A seated operator works a bench robot from this front piece, which closes the base and holds a lamp (8 mm hole), a switch (21 mm square), three 22 mm controls with 26 mm bezels, a 16 mm emergency stop on a 44 mm plate, and, away from drips, a USB and a nine-pin socket with fixing screws 30 and 25 mm apart. With x from the centre-line, y rearward from the shell's front edge and z from the bench, the 1.5 mm shell is 440 mm wide with its top at z 123 and 15 mm shoulders; the base plate's top is at z 21, with M4 screws rising at y 11, x ±60 and ±170; welded end pieces have their outer faces at x ±220. Controls reach 30 mm behind the sheet, the front may stand 60 mm ahead of the shell, and 300 are needed a year.

One 1.5 mm DC01 blank, laser-cut with all its openings and given four bends, needs no tooling of its own at 300 a year.

The control face slopes at 53° and is 70 mm long. Its row lies 29 mm below the upper bend, so the stop's 44 mm plate keeps 7 mm from it. The 22 mm controls stand 41 mm apart, which leaves 15 mm between bezels for a finger. Below a short upright band the sheet leans back 10°, so the sockets there face slightly downward, away from drips.

The upper edge tucks 9 mm under the shell with a 0.2 mm gap, and its corners are relieved to follow the shoulders. The bottom flange rests on the base plate. Behind the seam it is 1 mm narrower on each side, to clear the shell's coated walls. Holes for clinch nuts let the M4 screws be driven from below once the front is closed.

The model, in FreeCAD:

```python
"""Nose. x and z run as in the brief, but y 0 lies 347 mm behind the shell's front edge."""

import math
import FreeCAD as App
import Part
from FreeCAD import Vector

STEEL = 1.5
EDGE_BREAK = 0.3
CLINCH = {3: 4.2, 4: 5.4}  # holes for clinch nuts
BASE_HALF = 220
BASE_FRONT = -347
BASE_TOP = 123
SHOULDER = 15
FOOT_H = 13
INSIDE = BASE_HALF - STEEL
CHASSIS_T = 8
DECK = FOOT_H + CHASSIS_T
SLOPE, NOSE_Y, NOSE_TUCK, NOSE_TOP_Y, BAND_Z, CHIN_LEAN = 53, -393, -338, -351, 48, 10
NOSE_TOP = BASE_TOP - STEEL - 0.2
BROW_Z = NOSE_TOP - (NOSE_TOP_Y - NOSE_Y) * math.tan(math.radians(SLOPE))
CHIN_Y = NOSE_Y + (BAND_Z - DECK) * math.tan(math.radians(CHIN_LEAN))
NOSE_FLANGE_Y, NOSE_SCREW_Y, NOSE_SCREW_XS = -326, -336, (-170, -60, 60, 170)
NOSE_SEAM = BASE_FRONT - 0.5
NOSE_RELIEF = 1  # behind the seam the bottom flange clears the shell's coated sides
CONTROL_DOWN, SOCKET_DOWN = 29, 13.5
LAMP_X, PROGRAM_X, SELECTOR_X, BUTTON_PITCH, STOP_X = -28, 3.5, 44, 41, 177
PURGE_X, START_X = SELECTOR_X + BUTTON_PITCH, SELECTOR_X + 2 * BUTTON_PITCH
USB_X, USB_HOLES, PENDANT_X, PENDANT_HOLES = 75, 30, 134, 25
RIGHT = Vector(1, 0, 0)
UP = Vector(0, 0, 1)
BOTH = (-1, 1)
SIDE = App.Placement(Vector(0, 0, 0), App.Rotation(Vector(1, 1, 1), 120))  # sections in y and z, extruded along x
PANEL = App.Placement(Vector(0, NOSE_TOP_Y, NOSE_TOP), App.Rotation(RIGHT, SLOPE))
CHIN = App.Placement(Vector(0, NOSE_Y, BAND_Z), App.Rotation(RIGHT, 90 + CHIN_LEAN))


def shift(x, y, z=0):
    return App.Placement(Vector(x, y, z), App.Rotation())


def block(x0, x1, y0, y1, z0, z1):
    return Part.makeBox(abs(x1 - x0), abs(y1 - y0), abs(z1 - z0), Vector(min(x0, x1), min(y0, y1), min(z0, z1)))


def holes(points, way, d, depth):
    """Drilled from the points along way."""
    return [Part.makeCylinder(d / 2, depth, p, way) for p in points]


def outline(corners, radius=0):
    """A polygon; a corner may bring its own radius as a third number."""
    points = [Vector(c[0], c[1], 0) for c in corners]
    bends = []
    for i, (c, p) in enumerate(zip(corners, points)):
        r = c[2] if len(c) > 2 else radius
        if r:
            a = (points[i - 1] - p).normalize()
            b = (points[(i + 1) % len(points)] - p).normalize()
            half = a.getAngle(b) / 2
            middle = p + (a + b).normalize() * (r / math.sin(half) - r)
            bends.append((p + a * (r / math.tan(half)), middle, p + b * (r / math.tan(half))))
        else:
            bends.append((p,))
    edges = []
    for i, bend in enumerate(bends):
        edges.append(Part.LineSegment(bends[i - 1][-1], bend[0]).toShape())
        if len(bend) == 3:
            edges.append(Part.Arc(*bend).toShape())
    return Part.Face(Part.Wire(edges))


def rounded(x0, x1, y0, y1, radius=0):
    return outline([(x0, y0), (x1, y0), (x1, y1), (x0, y1)], radius)


def mirrored(half):
    """A section that is symmetric about its second axis, from its right half."""
    return half + [(-c[0], *c[1:]) for c in half[::-1] if c[0]]


def folded(corners, t, r=None):
    """The section of a bent sheet with the inside radius r; the metal lies left of the corners."""
    r = r or t
    points = [Vector(c[0], c[1], 0) for c in corners]
    ways = [(b - a).normalize() for a, b in zip(points, points[1:])]
    near, far = [], []
    for c, a, b in zip(points, ways[:1] + ways, ways + ways[-1:]):
        inner, turn = c + UP.cross(a + b) * (t / (1 + a.dot(b))), a.cross(b).z
        radii = (0, 0) if abs(turn) < 1e-9 else (r + t, r) if turn > 0 else (r, r + t)
        near.append((c.x, c.y, radii[0]))
        far.append((inner.x, inner.y, radii[1]))
    return outline(near + far[::-1])


def along_z(face, z0, z1, on):
    solid = face.extrude(Vector(0, 0, z1 - z0))
    solid.Placement = on * shift(0, 0, z0)
    return solid


def spots(frame, points):
    return [frame.multVec(Vector(*p)) for p in points]


NOSE_SCREWS = [Vector(x, NOSE_SCREW_Y, DECK) for x in NOSE_SCREW_XS]
NOSE_LINE = [(NOSE_TOP_Y, NOSE_TOP), (NOSE_Y, BROW_Z), (NOSE_Y, BAND_Z), (CHIN_Y, DECK)]


def d_shell(wide, high):
    lean = high * math.tan(math.radians(10))
    return outline(mirrored([(wide / 2 - lean, -high / 2), (wide / 2, high / 2)]), high / 4)


SOCKET_SCREWS = [(x + s * pitch / 2, -SOCKET_DOWN, 0) for x, pitch in ((USB_X, USB_HOLES), (PENDANT_X, PENDANT_HOLES)) for s in BOTH]

corner, sine = SHOULDER - STEEL, math.sin(math.radians(SLOPE))
low = (BASE_TOP - SHOULDER - NOSE_TOP) / sine
nose = along_z(folded([(NOSE_TUCK, NOSE_TOP), *NOSE_LINE, (NOSE_FLANGE_Y, DECK)], STEEL), -INSIDE, INSIDE, SIDE)
for s in BOTH:  # the top corners follow the shell's shoulders, and are relieved for the bend
    relief = outline([
        (s * (INSIDE - corner), -2.5),
        (s * (INSIDE - 6), -3.6),
        (s * (INSIDE - 1.6), low + 7),
        (s * INSIDE, low),
        (s * BASE_HALF, low),
        (s * BASE_HALF, 10),
        (s * (INSIDE - corner), 10),
    ])
    nose = nose.cut(along_z(relief, -13, 1, PANEL))
    nose = nose.cut(block(s * (INSIDE - NOSE_RELIEF), s * INSIDE, NOSE_SEAM, NOSE_FLANGE_Y, DECK, DECK + STEEL))

# the reliefs; below them the cheeks are welded on
relief_edges = [
    e for e in nose.Edges
    if e.Length > STEEL + 0.01
    and e.CenterOfMass.z > BASE_TOP - SHOULDER
    and abs(e.CenterOfMass.x) > INSIDE - corner + 1
]
nose = nose.makeChamfer(EDGE_BREAK, relief_edges)

cuts = []
inward = PANEL.Rotation.multVec(-UP)
for x, d in ((LAMP_X, 8.2), (SELECTOR_X, 22.3), (PURGE_X, 22.3), (START_X, 22.3), (STOP_X, 16.2)):
    cuts += holes(spots(PANEL, [(x, -CONTROL_DOWN, 0)]), inward, d, STEEL)
cuts.append(along_z(rounded(-10.5, 10.5, -10.5, 10.5), -STEEL, 0, PANEL * shift(PROGRAM_X, -CONTROL_DOWN)))
cuts.append(along_z(rounded(-7.5, 7.5, -3.7, 3.7, 0.8), -STEEL, 0, CHIN * shift(USB_X, -SOCKET_DOWN)))  # USB A
cuts.append(along_z(d_shell(19, 9.6), -STEEL, 0, CHIN * shift(PENDANT_X, -SOCKET_DOWN)))  # D-sub 9
cuts += holes(spots(CHIN, SOCKET_SCREWS), CHIN.Rotation.multVec(-UP), 3.2, STEEL)
cuts += holes(NOSE_SCREWS, UP, CLINCH[4], STEEL)

result = nose.cut(cuts)
Part.show(result)
```
